- Presses a roller up under a rail's flange, so that a carriage's driven wheels grip.
- Datum: the pivot's axis on the side plate's inner face; x along the rail, y up, depth inwards from the plate.
- Pivot: 8 mm shoulder screw, 16 mm long.
- Roller: 26 mm across, axis at (20, -31), middle at depth 17.1. Its M6 screw and spacer put that middle 7.2 mm beyond the face it is screwed to.
- Spring: 9.8 mm across, on a fixed 6 mm pin along x at y = 46, depth 7.5. It pushes towards -x with 36.7 N and fills x = 7 to 40.
- Rail flange: y = -18 to -12, its edge at depth 12.
- A gutter's rim lies below, at y = -38. The plate ends at y = 62.
- Swing: 2.5 degrees down, 3.3 up. Damp; 60 a year.

The spring pushes along the rail and the roller must push upwards, so the lever is a bell crank. Its arms give 36.7 N x 46 / 20 = 84 N at the roller.

The load is small, 1.7 N m at the pivot. 6061-T6 is ample, and at 60 a year it is milled from bar. Hard anodising resists wear. A layer of 0.04 mm narrows the pivot's bore by 0.04 mm, more than its play, so 8.03 mm is the size after anodising: ream it to 8.07 mm before. The roller's M6 thread would tighten by 0.08 mm and could bind its screw, so plug it while anodising.

- **Body:** 15.8 mm thick, for 0.2 mm of play on the 16 mm shoulder, with a long 8.03 mm bore that keeps the lever from tilting.
- **Nose:** stepped down to 9.8 mm from 9 mm below the pivot. At full thickness it would hit the flange; stepped, it clears the edge by 2 mm.
- **Tip:** cut flat 6 mm below the roller's axis, which leaves 1 mm over the gutter's rim.
- **Spring hole:** 7 mm through a 14 mm wide arm. On the 6 mm pin that allows about 4 degrees of tilt, enough for the swing.

A 5.5 mm fillet joins the two arms.

CAD program (CadQuery, mm):

```python
"""Pressure lever. A bell crank that presses its roller under the flange, between the driven wheels. Its back, at z = 0, stands 0.1 off the side plate's inner face; depth runs towards -z."""

import cadquery as cq

BAR = 15  # the square block on the plate that holds the spring's pin in its middle
PRESS_TIP = (20, -31)
PRESS_ARM = 46
PRESS_W, PRESS_T, PRESS_STEP, PRESS_NOSE_T, PRESS_BORE = 14, 15.8, 9, 9.8, 8.03
PRESS_PLAY = 0.1
PRESS_PIN_Z = PRESS_PLAY - BAR / 2
LEAD_IN = 0.4


def block(x0, x1, y0, y1, z0, z1):
    return cq.Workplane("XY", origin=(x0, y0, z0)).box(x1 - x0, y1 - y0, z1 - z0, centered=False)


ARM_PIN_HOLE = 7

tip, tail = cq.Vector(*PRESS_TIP), cq.Vector(0, PRESS_ARM + 5)
r = PRESS_W / 2
normal = cq.Vector(-tip.y, tip.x).normalized()  # square to the tip's arm, on the inside of the crank
side = normal * r
heel = -(cq.Vector(1, 0) + normal).normalized() * r
inner, outer = tip + side, tip - side
nose = tip + tip.normalized() * r
corner_y = r * (1 - normal.x) / normal.y

lever = (
    cq.Workplane("XY")
    .moveTo(r, tail.y)
    .threePointArc((0, tail.y + r), (-r, tail.y))
    .lineTo(-r, 0)
    .threePointArc((heel.x, heel.y), (-side.x, -side.y))
    .lineTo(outer.x, outer.y)
    .threePointArc((nose.x, nose.y), (inner.x, inner.y))
    .lineTo(r, corner_y)
    .close()
    .extrude(-PRESS_T)
)
lever = (
    lever.edges("|Z")
    .edges(cq.selectors.NearestToPointSelector((r, corner_y, -PRESS_T / 2)))
    .fillet(5.5)
)
lever = lever.cut(block(-PRESS_W, tip.x + PRESS_W, tip.y - PRESS_W, tip.y - 6, -PRESS_T - 1, 1))
lever = lever.cut(
    block(-PRESS_W, tip.x + PRESS_W, tip.y - PRESS_W, -PRESS_STEP, -PRESS_T, -PRESS_NOSE_T)
)  # clears the flange's edge
lever = (
    lever.faces("<Z")
    .workplane(origin=(0, 0, -PRESS_T))
    .cskHole(PRESS_BORE, PRESS_BORE + 2 * LEAD_IN, 90)
)
lever = lever.faces(">Z").workplane(origin=(tip.x, tip.y, 0)).hole(6)
lever = lever.cut(
    cq.Workplane("YZ", origin=(0, PRESS_ARM, PRESS_PIN_Z))
    .circle(ARM_PIN_HOLE / 2)
    .extrude(PRESS_W, both=True)
)

result = lever
```
